Installers sometimes push a wire in behind the clamp of a breaker terminal, where it is never squeezed. This piece must close that gap as the clamp moves.

The clamp is a steel cage, 13.4 wide and 9 high. Take the middle of its back as zero, X forward and Z out toward the wire's mouth. It travels 7.4 forward. Each side wall has a round hole of 2.4 at X 6.5, Z 0. The mouth is 8 wide; its rear edge is at X 2 with the cage fully back, so at X -5.4 when it is fully forward. No gap of more than 1 mm may remain.

Around it, the case is 15.4 wide, but only 13.6 between the ribs that guide the cage's sides, at Z 2.0 to 3.2 and Z -3.2 to -2.0. With the cage back there is 1.0 free behind it, and 4.8 in a slot between Z 4.2 and Z 6.0. The piece should go on by hand or machine without a fastener. There are two terminals in each breaker, so 4,000,000 a year.

The piece has to ride on the cage, so I clip it there. PA6 suits the spring legs. A back plate 1 mm thick fills the room behind the cage. From its outer edge an apron, 10 wide and 1.2 thick, runs back to 4.6 behind the cage, in the slot. It overlaps the mouth by 1 mm on each side. With the cage fully forward it leaves about 0.9 mm open.

Two legs, 0.85 thick and 1.6 wide, reach along the cage's sides. Barbs 0.6 high snap into the holes. Pushing them on bends the legs by about 1.5 x 0.85 x 0.6 / 5.7² = 2.4 %, which PA6 takes once.

Over the legs the piece is 15.2 wide. In the 15.4 wide case the legs have no room to spring out again, so the case itself locks the clip and the barbs can stay small.

The part in OpenSCAD (millimetres):

```openscad
// Shutter. Clips on the cage's back; its apron closes the mouth behind the cage. X forward, Z out toward the mouth.

$fn = 96;

draft = 0.6;
fit = 0.05;  // a side, between the cage and this piece
cage_w = 13.4;
cage_l = 9;
shutter_foot = 1;
apron = [4.6, 10, 1.2];
clip = [0.85, 1.6, 0.6];
clip_at = 6.5;

length = apron[0];
width = apron[1];
thick = apron[2];
clip_t = clip[0];
clip_w = clip[1];
barb = clip[2];
edge = cage_l / 2 + fit;
inner = cage_w / 2 + fit;
hook = clip_at - clip_w / 2;

// A block by the edges of its foot. Its sides lean in by the angle a, or out if a is negative.
module drafted(x0, x1, y0, y1, height, a = draft) {
    size = [x1 - x0, y1 - y0];
    lean = 2 * height * tan(a);
    translate([(x0 + x1) / 2, (y0 + y1) / 2, 0])
        linear_extrude(height, scale = [1 - lean / size[0], 1 - lean / size[1]])
            square(size, center = true);
}

module clip_profile() {
    polygon([
        [-shutter_foot, 0], [0, 0], [0, inner], [hook, inner],
        [hook, inner - barb], [hook + 0.4, inner - barb], [hook + clip_w, inner + 0.2],
        [hook + clip_w, inner + clip_t], [-shutter_foot, inner + clip_t]
    ]);
}

module shutter() {
    difference() {
        union() {
            drafted(-length, 0, -width / 2, width / 2, edge + thick);
            linear_extrude(clip_w, center = true)
                union() {
                    clip_profile();
                    mirror([0, 1]) clip_profile();
                }
        }
        // the room behind the foot, under the apron
        translate([0, 0, edge])
            mirror([0, 0, 1])
                drafted(-length - 1, -shutter_foot, -width, width, cage_l, -draft);
    }
}

shutter();
```
